- Holds the fixed end of a levelling rod beside a robot's shoulder.
- Datum: the rod pin's axis; distances outward are from the robot's middle plane.
- Seat: a milled pad 58 out, with four M12 threads on a 50 mm square centred 167 below the pin, and two Ø10 dowels 142 and 192 below it.
- Pin: Ø30, 25 mm long in this part. Its collar rests at 140 out, and an M12 screw through the pin needs a thread behind it.
- The rod runs at 187 out and pulls or pushes with up to 2.6 kN, anywhere from 45° back to 70° forward of upright.
- The pin must stay in place, as any shift tilts the load.
- 300 a year; dry hall.

The rod runs 129 mm further out than the pad, so the bracket has to lean out as it rises. That shape suits a casting, parted along the underside of the lean. Ductile iron takes a load that reverses.

The worst bending out of plane comes with the rod upright: 2.6 × 0.112 = 0.291 kN m just above the foot. The section there is about 95 × 29 mm, which gives about 22 MPa. Stiffness is what counts, so the neck still has about 44 mm of depth where it meets the boss.

The boss, about Ø68, runs from 86 to 140 out. It holds a Ø30 seat 26 mm deep, 1 mm more than the pin, and 28 mm of M12 thread behind it. The foot is faced first; pin seat, screw holes and dowel holes then follow in one set-up. The M12 heads lie in counterbores.

CAD program (CadQuery, mm):

```python
"""Rod bracket."""

import math
import cadquery as cq

DRAFT = 1.5
STOCK = 3
LEAD_IN = 0.5
CLEAR = {3: 3.4, 4: 4.5, 5: 5.5, 6: 6.6, 8: 9, 10: 11, 12: 13.5, 16: 17.5}

FOOT_WIDE, FOOT_FROM, FOOT_TO, FOOT_SEAT = 95, -216, -119, 58  # the rod bracket's foot, from its pin
FOOT_MIDDLE, FOOT_PITCH = -167, 50
FOOT_DOWELS = [(0, -FOOT_PITCH / 2), (0, FOOT_PITCH / 2)]  # from the foot's middle
PIN_D, PIN_BOSS, PIN_SEAT = 30, 68, 25  # rod pins
FOOT_FACE, NECK_WIDE, BRACKET_BOSS, BRACKET_RECESS, BRACKET_RIM = 90, 60, (86, 140), 3, 5
HEIGHT = 90  # of the drafted blocks, before they are trimmed


def boss(d, start, end, draft=DRAFT):
    """A cast round, d across at start, that narrows by the draft toward end."""
    tip = d / 2 - abs(end - start) * math.tan(math.radians(draft))
    return (
        cq.Workplane("XZ")
        .polyline([(0, start), (d / 2, start), (tip, end), (0, end)])
        .close()
        .revolve(360, (0, 0, 0), (0, 1, 0))
    )


def bracket_outline(inset=0, grow=0):
    """The bracket seen from above; grow moves its sides outward, square to themselves."""
    wide, neck = FOOT_WIDE / 2 + 1 - inset, NECK_WIDE / 2 + 2 - inset
    lean = math.atan2(wide - neck, -10 - FOOT_TO)
    low = FOOT_FROM + inset - grow
    shoulder = FOOT_TO + grow * math.tan(lean / 2)
    wide, neck = wide + grow, neck + grow / math.cos(lean)
    corners = [(-wide, low), (wide, low), (wide, shoulder), (neck, -10), (-neck, -10), (-wide, shoulder)]
    return cq.Sketch().polygon([*corners, corners[0]]).vertices("<Y").fillet(4 + grow).reset()


def bracket_flank(lower=0):
    """The bracket seen from the front, as a slab: it leans out toward the rod."""
    corners = [
        (FOOT_FROM - 5, FOOT_SEAT - STOCK),
        (FOOT_TO, FOOT_SEAT - STOCK),
        (FOOT_TO + 10, FOOT_SEAT + 4),
        (-30, BRACKET_BOSS[0] + 3),
        (0, BRACKET_BOSS[0] + 3),
        (0, BRACKET_BOSS[1] - 4 - lower),
        (-30, BRACKET_BOSS[1] - 4 - lower),
        (FOOT_TO - 5, FOOT_FACE - lower),
        (FOOT_FROM - 5, FOOT_FACE - lower),
    ]
    return cq.Workplane("YZ").polyline(corners).close().extrude(60, both=True)


def hollow(edge):
    """The edges round the recess floor, and the bends in the floor and the rim."""
    bend = FOOT_TO - 5
    rise = (BRACKET_BOSS[1] - 4 - FOOT_FACE) / (-30 - bend)

    def on_floor(p):
        return abs(p.z - (FOOT_FACE - BRACKET_RECESS + max(0, p.y - bend) * rise)) < 0.01

    start, end = edge.startPoint(), edge.endPoint()
    if edge.Center().y > -PIN_BOSS / 2 - 1:
        return False
    in_bend = abs(start.y - bend) < 0.01 and abs(end.y - bend) < 0.01
    return in_bend or (on_floor(start) and on_floor(end))


def rod_bracket_casting():
    # the recess widens upward, so it is drawn at its mouth and turned over
    recess = (
        cq.Workplane("XY")
        .placeSketch(bracket_outline(BRACKET_RIM + 3, HEIGHT * math.tan(math.radians(DRAFT))))
        .extrude(HEIGHT, taper=DRAFT)
        .rotate((0, 0, 0), (0, 1, 0), 180)
        .translate((0, 0, FOOT_SEAT + HEIGHT))
        .cut(bracket_flank(BRACKET_RECESS))
    )
    bracket = (
        cq.Workplane("XY", origin=(0, 0, FOOT_SEAT - STOCK))
        .placeSketch(bracket_outline())
        .extrude(HEIGHT, taper=DRAFT)
        .intersect(bracket_flank())
        .cut(recess)
        .union(boss(PIN_BOSS + 1, BRACKET_BOSS[0], BRACKET_BOSS[1] + STOCK))
    )
    return bracket.edges().filter(hollow).fillet(2)


# the foot's seat and the boss's face are milled
milled = (
    cq.Workplane("XY", origin=(0, 0, FOOT_SEAT))
    .rect(400, 600)
    .extrude(BRACKET_BOSS[1] - FOOT_SEAT)
)
bracket = rod_bracket_casting().intersect(milled)

# pin seat with its lead-in, and pin screw
bracket = (
    bracket.copyWorkplane(cq.Workplane("XY", origin=(0, 0, BRACKET_BOSS[1])))
    .pushPoints([(0, 0)])
    .cboreHole(12, PIN_D, PIN_SEAT + 1)
    .faces(">Z")
    .edges("%CIRCLE")
    .edges(cq.selectors.RadiusNthSelector(0))
    .chamfer(LEAD_IN)
)

# screws with their heads, and dowels
bracket = (
    bracket.copyWorkplane(cq.Workplane("XY", origin=(0, FOOT_MIDDLE, FOOT_FACE - BRACKET_RECESS)))
    .rarray(FOOT_PITCH, FOOT_PITCH, 2, 2)
    .cboreHole(CLEAR[12], 20, 13)
    .pushPoints(FOOT_DOWELS)
    .hole(10)
)

result = bracket
```
